The shaft of a 12 N m servo motor, 43 N m at its peak, up to 5,000 rpm. Stations count rearward from the shoulder that the customer's hub seats on.

- Customer's hub: bore 24, 50 long, 8 × 7 key, M8 draw screw.
- Seal lip on 30 mm, between 1.5 and 8.5.
- Bearing, bore 30, from 12 to 28, fixed both ways; it goes on from the front.
- Rotor core with end plates: bore 34, from 54 to 166, pressed on from the rear; straight 8 × 7 key, 100 long.
- Brake hub: bore 30, from 200 to 220, 8 × 7 key, fixed both ways; 22 N m.
- Bearing, bore 25, from 241 to 256.
- Resolver rotor: bore 17, from 262.5 to 281.5, clamped by an M6 bolt.
- Loads: 1,000 N across at −25 and 200 N along.
- Rotor at 110 °C. 5,000 a year.

Parts arrive from both ends, so the diameters fall both ways from one 38 mm collar between 28 and 54. The collar stops the front bearing on one side and the rotor's first plate on the other.

At the 24 mm shoulder, 1,000 N × 25 mm gives 18 MPa of bending and the peak torque 16 MPa of shear. C45 turned from bar is ample, and its seal track can be hardened.

The core seat is ground to 34.04 for a press fit. Behind it the shaft drops to 33.5, so the packs slide freely until they reach their seat. The step to 30 at station 200 stops the brake hub. Grooves at 10.4 and 220 take the retaining rings.

All three keyways are 8 wide, 4 deep and on one side, so they are milled without turning the shaft. The tail ends at 281, 0.5 short of the resolver rotor, so the bolt clamps the rotor and not the shaft.

The model, in build123d:

```python
"""Shaft."""

import math
from build123d import *

LEAD_IN = 0.5
PRESS = 0.04  # on the shaft's diameter
K6 = 0.01  # bearing seats and shaft end, over the nominal size
PITCH = {3: 0.5, 4: 0.7, 6: 1, 8: 1.25}
FRONT_BEARING, FRONT_BEARING_AT = (30, 62, 16), 12  # 6206
SHAFT_RING_D = 28.6
SHAFT_GROOVE_W = 1.6
HOUSING_AT, HOUSING_L = 16, 190
SHIELD_AT = HOUSING_AT + HOUSING_L
REAR_BEARING, REAR_BEARING_AT = (25, 52, 15), 35  # 6205
RESOLVER_FLOOR = 56.5
STACK_AT = 60
STACK_L = 100
BALANCE_T = 6
END_D, END_L = 24, 50
KEY_W, KEY_H, KEY_DEPTH = 8, 7, 4
END_KEY_L, HUB_KEY_L = 40, 18
COLLAR_D, CORE_SEAT_D, NECK_D, HUB_SEAT_D, SPACER_D, TAIL_D = 38, 34, 33.5, 30, 22, 17
END_TAP, TAIL_TAP = 19, 20
BRAKE_HUB_AT = 200
BRAKE_HUB_L = 20
RESOLVER_L = 19
FRONT_BEARING_END = FRONT_BEARING_AT + FRONT_BEARING[2]
STACK_END = STACK_AT + STACK_L
HUB_RING_AT = BRAKE_HUB_AT + BRAKE_HUB_L
REAR_SEAT_AT = SHIELD_AT + REAR_BEARING_AT
REAR_SEAT_END = REAR_SEAT_AT + REAR_BEARING[2]
TAIL_AT = SHIELD_AT + RESOLVER_FLOOR
TAIL_END = TAIL_AT + RESOLVER_L - 0.5
KEYWAYS = [(-END_L / 2, END_KEY_L, END_D), (STACK_AT + STACK_L / 2, STACK_L, CORE_SEAT_D), (BRAKE_HUB_AT + BRAKE_HUB_L / 2, HUB_KEY_L, HUB_SEAT_D)]  # station, length, shaft
UP = (Align.CENTER, Align.CENTER, Align.MIN)
DOWN = (Align.CENTER, Align.CENTER, Align.MAX)


def outline(points, plane=Plane.XY):
    """A face through corners (u, v) or (u, v, radius)."""
    if sum(a[0] * b[1] - b[0] * a[1] for a, b in zip(points, points[1:] + points[:1])) < 0:
        points = points[::-1]
    with BuildSketch() as sketch:
        Polygon(*[p[:2] for p in points], align=None)
        for p in points:
            if len(p) > 2:
                fillet(sketch.vertices().sort_by_distance((p[0], p[1], 0))[0], p[2])
    return plane * sketch.sketch.face()


def section(points):
    """A half section (radius, z), to be revolved about Z."""
    return outline(points, Plane.XZ)


def lean(depth, degrees):
    return depth * math.tan(math.radians(degrees))


def tapped(size, depth):
    """Half section of a blind tapped hole, down from z = 0, with its drilled end."""
    core, end = (size - PITCH[size]) / 2, depth + 3 * PITCH[size]
    return section([(0, 0), (size / 2, 0), (size / 2, -depth), (core, -depth), (core, -end), (0, -end - lean(core, 20))])


def tapped_holes(size, depth, places):
    with BuildPart() as hole:
        revolve(tapped(size, depth), Axis.Z)
    return [place * hole.part for place in places]


SHAFT_STEPS = [(END_D + K6, 0), (FRONT_BEARING[0] + K6, FRONT_BEARING_END), (COLLAR_D, STACK_AT - BALANCE_T), (CORE_SEAT_D + PRESS, STACK_END + BALANCE_T + 2),
               (NECK_D, BRAKE_HUB_AT), (HUB_SEAT_D, REAR_SEAT_AT), (REAR_BEARING[0] + K6, REAR_SEAT_END + 1), (SPACER_D, TAIL_AT), (TAIL_D - 2 * K6, TAIL_END)]
SHAFT_GROOVES = [FRONT_BEARING_AT - SHAFT_GROOVE_W, HUB_RING_AT]


def shaft_outline():
    """From the output end to the tail, with a lead-in wherever something is pushed on."""
    points, start, before = [], -END_L, 0
    for (d, end), (after, _) in zip(SHAFT_STEPS, SHAFT_STEPS[1:] + [(0, 0)]):
        r, first, last = d / 2, min(LEAD_IN, (d - before) / 2), min(LEAD_IN, (d - after) / 2)
        points += [(r - first, start), (r, start + 2 * first)] if first > 0 else [(r, start)]
        points += [(r, end - 2 * last), (r - last, end)] if last > 0 else [(r, end)]
        start, before = end, d
    return [p for p, q in zip(points, points[1:] + [(0, 0)]) if math.dist(p, q) > 1e-6]


with BuildPart() as shaft:
    revolve(section([(0, -END_L), *shaft_outline(), (0, TAIL_END)]), Axis.Z)
    for z in SHAFT_GROOVES:
        revolve(section([(SHAFT_RING_D / 2, z), (COLLAR_D, z), (COLLAR_D, z + SHAFT_GROOVE_W), (SHAFT_RING_D / 2, z + SHAFT_GROOVE_W)]), Axis.Z, mode=Mode.SUBTRACT)
    for station, length, d in KEYWAYS:
        with BuildSketch(Plane.XZ.offset(d / 2 - KEY_DEPTH)):
            with Locations((0, station)):
                SlotOverall(length, KEY_W, rotation=90)
        extrude(amount=KEY_H, mode=Mode.SUBTRACT)
    add(tapped_holes(8, END_TAP, [Pos(0, 0, -END_L) * Rot(180, 0, 0)]) + tapped_holes(6, TAIL_TAP, [Pos(0, 0, TAIL_END)]), mode=Mode.SUBTRACT)
    with Locations((0, 0, -END_L)):
        Cone(5, 0, lean(5, 60), align=UP, mode=Mode.SUBTRACT)
    with Locations((0, 0, TAIL_END)):
        Cone(0, 4, lean(4, 60), align=DOWN, mode=Mode.SUBTRACT)

result = shaft.part
```
